Round the door opening of an outdoor cabinet, something has to carry the door seal and keep water on the frame from running inside. The opening is 684 × 620 mm with 20 mm corners, in 1.5 mm steel sheet, and is bounded by four edges of three different pieces; the shut door's inner face stands 18.5 mm in front of the frame's face. The seal is a bought loop that clips onto an edge 1 to 2 mm thick, its bulb stands 12 mm above that edge when free, should be pressed by a third, and pushes back with 60 N per metre; 1,000 cabinets a year take one each.

The seal needs one unbroken edge, and the opening's own edges belong to three pieces, so I add a closed frame. Pressed by a third, the bulb is 8 mm high; 18.5 − 8 puts the edge 10.5 mm in front of the frame. Another 1.5 mm reaches through the sheet for the weld, so the bar is 12 mm wide.

It is DC01 flat bar, 12 × 1.5 mm, which suits the seal's clip. The bar is bent to all four corners at one radius and butt welded once, in the middle of the lower side, clear of the bends. About 2.57 m goes into each frame.

The outside is 0.1 mm smaller than the opening all round, so it drops in and can be seam welded. The seal's push, 60 × 2.57 = 154 N in all, is spread along the whole bar.

The part in CadQuery (millimetres):

```python
"""Rim. Raised lip round the opening: it sheds water and carries the seal.

z = 0 is the sheet's inner face, 1.5 behind the frame's face; +z points to the door, +y up.
"""

import cadquery as cq

T = 1.5  # thickness of the bar and of the frame's sheet
GAP = 0.1  # at weld seams
OPEN_W, OPEN_H, OPEN_R = 684, 620, 20
RIM_OUT = 10.5

rim = (
    cq.Workplane("XY")
    .box(OPEN_W - 2 * GAP, OPEN_H - 2 * GAP, RIM_OUT + T, centered=(True, True, False))
    .edges("|Z")
    .fillet(OPEN_R - GAP)
)
opening = (
    cq.Workplane("XY")
    .box(
        OPEN_W - 2 * (GAP + T),
        OPEN_H - 2 * (GAP + T),
        RIM_OUT + T,
        centered=(True, True, False),
    )
    .edges("|Z")
    .fillet(OPEN_R - GAP - T)
)
seam = cq.Workplane("XY", origin=(0, -OPEN_H, 0)).box(
    2 * GAP, OPEN_H, RIM_OUT + T, centered=(True, False, False)
)  # butt seam

result = rim.cut(opening).cut(seam)
```
